Eight short axles carry the guide rollers of a stacker's mast, 1200 a year. Datum is the flat steel face from which the axle stands out; it has a 16 mm locating hole, at least 6 mm deep.

The roller is a sealed bearing unit, 35 mm bore, 30 mm wide, and must lie between 5 and 45 mm from the datum, inside a channel whose web is at 45 mm. It presses with 13 kN across the axle and has to be replaceable.

The axle's free end also carries a plastic pad that slides on that web with 0.2 mm of play. The pad's head is 3.2 mm thick, its pressed stem 20 mm in diameter and 9 mm long. Shims of 0 to 2 mm, normally 1, go under the head.

Working back from the web gives the length: 45 less 0.2 play, 3.2 pad and 1 shim leaves 40.6 mm.

I turn it from S355, which welds well. A collar of 45 × 6 mm sits on the face and takes the weld round its rim. It also sets the roller at 6 to 36 mm, clear of the 5 mm limit. A spigot of 15.7 × 5 mm finds the hole and stops short of its bottom, so that the collar seats.

The roller slides onto a 34.98 mm seat and is kept by a circlip in a 33 mm groove, so it can be changed without touching the weld. Where the seat meets the collar, 13 kN acts 15 mm away: 195 N m on 35 mm gives 46 MPa.

The end has a 20 mm blind hole for the pad's stem, 11 mm deep, which leaves 2 mm below it even without a shim.

The model, in build123d:

```python
"""Roller stub."""

import math
from build123d import *

LEAD_IN = 0.5
CLIP = {35: (33, 1.5)}  # DIN 471: groove diameter and ring thickness by shaft
CLIP_PLAY = 0.1
WELD_PLAY = 0.3
AXLE_PLAY = 0.02
ROLLER_BORE = 35
ROLLER_W = 30
STUB_COLLAR, STUB_SPIGOT, STUB_L = (45, 6), (16, 5), 40.6  # a fillet weld round the collar carries the roller at 50 MPa
PAD_STEM = (20, 9)


def tan(degrees):
    return math.tan(math.radians(degrees))


def outline(points, mode=Mode.ADD):
    """A polygon in the open sketch, whichever way round its corners are listed."""
    turn = sum(a[0] * b[1] - a[1] * b[0] for a, b in zip(points, [*points[1:], points[0]]))
    Polygon(*(points if turn > 0 else points[::-1]), align=None, mode=mode)


def half_section(points):
    """The (radius, z) outline of a piece that is revolved about z."""
    with BuildSketch(Plane.XZ, mode=Mode.PRIVATE) as section:
        outline(points)
    return section.sketch


def blind_hole(d, mouth, way, depth, core=None, drilled=None, point=140):
    """The section of a hole on the axis: d to depth, then its core drill to the point."""
    core, drilled = core or d, drilled or depth
    steps = [(d / 2, depth), (core / 2, depth)] if core < d else []
    points = [(0, 0), (d / 2, 0), *steps, (core / 2, drilled), (0, drilled + core / 2 / tan(point / 2))]
    return half_section([(r, mouth + way * z) for r, z in points])


def shaft_outline(d, start, end):
    """The outside of a plain round with a lead-in at each end."""
    return [(d / 2 - LEAD_IN, start), (d / 2, start + LEAD_IN), (d / 2, end - LEAD_IN), (d / 2 - LEAD_IN, end)]


def clip_groove(shaft, z):
    """The section of a DIN 471 groove that starts at z."""
    groove, t = CLIP[shaft]
    return half_section([(groove / 2, z), (shaft, z), (shaft, z + t + CLIP_PLAY), (groove / 2, z + t + CLIP_PLAY)])


(collar_d, collar_h), (spigot_d, spigot_l) = STUB_COLLAR, STUB_SPIGOT
spigot, seat = shaft_outline(spigot_d - WELD_PLAY, -spigot_l, 0), shaft_outline(ROLLER_BORE - AXLE_PLAY, collar_h, STUB_L)
with BuildPart() as stub:
    revolve(half_section([(0, -spigot_l), *spigot[:2], (spigot[1][0], 0), (collar_d / 2, 0), (collar_d / 2, collar_h), (seat[1][0], collar_h), *seat[2:], (0, STUB_L)]))
    revolve(clip_groove(ROLLER_BORE, collar_h + ROLLER_W), mode=Mode.SUBTRACT)
    revolve(blind_hole(PAD_STEM[0], STUB_L, -1, PAD_STEM[1] + 2), mode=Mode.SUBTRACT)

result = stub.part
```
